A robot's drive wheel throws water and grit up into the body. This part closes the body off above the wheel. Measure x outward from the robot's middle, and heights and radii from the wheel's axle.

- Tyre: 230 mm across, its inner wall at x=176
- Wheel's inner flange: its screw heads reach in to x=174.8, on a radius of 67.5 mm
- Floor plate: its edge at x=169 lies 31 to 41 mm above the axle and takes two M4 screws, 80 mm fore and aft of the axle and 36 mm above it
- Body shell: an arch of about 134.5 mm radius at x=200 to 210, to be sealed with soft tape in a 5 mm gap
- Nothing is needed below the floor plate
- Load: spray, grit and small stones only
- Outdoors, in sun and frost
- 200 a year

The job is a light, watertight half-bowl in modest numbers, so I vacuum-form it from ASA, which stands sunlight, and trim it.

The wall is 2 mm. The back stands against the plate's edge from x=169 to 171, which leaves 5 mm to the tyre's side and 3.8 mm to the screw heads on the wheel's flange. The rim flares outward at 3 degrees, so that the part leaves its tool. It ends at x=210 with an outer radius of 129.5 mm, which gives the tape its 5 mm gap. Inside, the tyre has at least 10 mm above its tread.

The lower edge is trimmed 31.6 mm above the axle, just above the plate's underside. Two 4.5 mm holes take the screws. By themselves, two screws 160 mm apart can't hold a formed 2 mm sheet tight along some 240 mm, and spray would creep through. So I bed the back in polyurethane sealant: a bead goes along the whole of the plate's edge before the well is screwed on, and fills what the sheet leaves open. A well that has to come off again is cut free with a knife. The outer corner at the back has a 5 mm radius, which keeps the sheet from thinning to a sharp edge there.

CAD program (FreeCAD, mm):

```python
"""Wheel well. Z runs outward from the robot's middle (the brief's x), and Y up from the wheel's axle. The heights in the constants count from the ground, 115 below the axle."""

import math
import FreeCAD as App
import Part
from FreeCAD import Vector

CLEAR = {2.5: 2.9, 3: 3.4, 4: 4.5, 5: 5.5, 6: 6.6, 8: 9}
TYRE_D = 230
TRACK = 420
AXLE_Z = TYRE_D / 2
PLATE_Z = (146, 156)
WAIST_HALF, WELL_R, WELL_T, WELL_SCREWS = 169, 130, 2, [(-80, 151), (80, 151)]


def tan(degrees):
    return math.tan(math.radians(degrees))


def wheel_well_form(depth):
    back, rim = WAIST_HALF + depth, TRACK / 2 + 10
    rim_r = WELL_R - depth
    form = Part.makeCone(rim_r - (rim - back) * tan(3), rim_r, rim - back, Vector(0, 0, back))
    back_edge = [e for e in form.Edges if abs(e.CenterOfMass.z - back) < 0.01]
    return form.makeFillet(5 - depth, back_edge)


part = wheel_well_form(0).cut(wheel_well_form(WELL_T))

# keep what lies above the plate and inside the track
bottom = PLATE_Z[0] + 0.6 - AXLE_Z
part = part.common(Part.makeBox(2 * WELL_R + 20, WELL_R, TRACK / 2, Vector(-WELL_R - 10, bottom, 0)))

# the back is bedded on the plate's edge in polyurethane sealant
holes = [
    Part.makeCylinder(CLEAR[4] / 2, WELL_T + 2, Vector(y, z - AXLE_Z, WAIST_HALF - 1))
    for y, z in WELL_SCREWS
]
part = part.cut(holes)

result = part
Part.show(result)
```
